This rotating cap joins an outrunner's magnets to its shaft and to a 750 mm drone propeller. It turns at up to 3,500 rpm.

Interfaces, as heights above the motor's mounting face:
- Magnet ring: 87 mm outside, 84 inside, top edge at 25. It is bonded on. The air gap to the stator is only 0.5 mm.
- Windings reach up to 23.5, out to a radius of 37.5 mm.
- Shaft: 12 mm, pressed in from above, with a head 16 across and 1.9 thick that must not stand above the propeller's seat. Below, a 15 mm spacer bears up at 31.
- Propeller: seat at 42, four M3 screws on a 23 mm circle that reach 7 mm below it.

It passes 65 N of thrust and 2.4 N m. The windings rely on air drawn through it. 480 a year.

With a 0.5 mm air gap, what matters most is that magnets and shaft share one axis. The bell is turned from 7075, and the ring's spigot and the shaft's bore are cut in one chucking. The spigot is 3 mm long and 83.92 mm across, which leaves room for glue. The bore is 0.04 mm under the shaft for the press fit.

The crown is a shallow cone, thicker toward the hub, where the propeller's torque enters. It clears the windings by about 3 mm.

Six windows between radii of 20 and 38 mm let air through; the 7 mm ribs between them carry the torque and hold the magnet ring. Thrust bypasses them: it goes from the boss straight into the shaft's head. The 32 mm boss gives the M3 threads 11 mm of depth and the shaft's bore 9 mm. A 17 mm pocket in its top sinks the shaft's head below the seat.

CAD program (CadQuery, mm):

```python
"""Motor bell."""

import cadquery as cq

LEAD_IN = 0.4
SHAFT_PRESS = 0.04
BOND = 0.08
BEARING_BORE = 12
BEARING_W = 6
SPACER_L = 7
LOWER_Z = 5
UPPER_Z = LOWER_Z + BEARING_W + SPACER_L
TOWER_Z = UPPER_Z + BEARING_W
BELL_Z = TOWER_Z + SPACER_L
MOTOR_D, RING_BORE, RING_Z, RING_H, SPIGOT_L, BELL_BORE, RIM_H = 87, 84, 5, 20, 3, 80, 2.5
BOSS_D, BOSS_Z, SEAT_Z, BELL_VENTS, BELL_VENT, BELL_RIB = 32, 35, 42, 6, (20, 38), 7
HEAD_D = 16
HEAD_T = 2
PROP_PCD = 23


def vents(radii, rib, count, corner, height):
    """Windows between two radii, parted by straight ribs."""
    ribs = (
        cq.Workplane("XY")
        .polarArray((radii[0] + radii[1]) / 2, 0, 360, count)
        .rect(radii[1] - radii[0] + 4, rib)
        .extrude(height)
    )
    return (
        cq.Workplane("XY")
        .circle(radii[1])
        .circle(radii[0])
        .extrude(height)
        .cut(ribs)
        .edges("|Z")
        .fillet(corner)
    )


RIM_Z, SPIGOT_R, SHAFT_SEAT = RING_Z + RING_H, (RING_BORE - BOND) / 2, (BEARING_BORE - SHAFT_PRESS) / 2
BELL_TOP = [(BOSS_D / 2, SEAT_Z), (BOSS_D / 2, BOSS_Z), (MOTOR_D / 2, RIM_Z + RIM_H)]
BELL_SPIGOT = [(SPIGOT_R - LEAD_IN, RIM_Z - SPIGOT_L), (SPIGOT_R, RIM_Z - SPIGOT_L + LEAD_IN), (SPIGOT_R, RIM_Z), (MOTOR_D / 2, RIM_Z)]
BELL_ROOM = [(BELL_BORE / 2, RIM_Z - SPIGOT_L), (BELL_BORE / 2, RIM_Z + 1), (BOSS_D / 2 - 1, BELL_Z), (SHAFT_SEAT, BELL_Z)]
BELL_POCKET = [(HEAD_D / 2 + 0.5, SEAT_Z), (HEAD_D / 2 + 0.5, SEAT_Z - HEAD_T), (SHAFT_SEAT + LEAD_IN, SEAT_Z - HEAD_T), (SHAFT_SEAT, SEAT_Z - HEAD_T - LEAD_IN)]

bell = (
    cq.Workplane("XZ")
    .polyline([*BELL_SPIGOT, *BELL_TOP[::-1], *BELL_POCKET, *BELL_ROOM[::-1]])
    .close()
    .revolve(360, (0, 0), (0, 1))
    .cut(vents(BELL_VENT, BELL_RIB, BELL_VENTS, 3.5, SEAT_Z))
)

prop_screws = (
    cq.Workplane("XY", origin=(0, 0, SEAT_Z))
    .polarArray(PROP_PCD / 2, 45, 360, 4)
    .circle(3 / 2)
    .extrude(BELL_Z - SEAT_Z)
)

result = bell.cut(prop_screws)
```
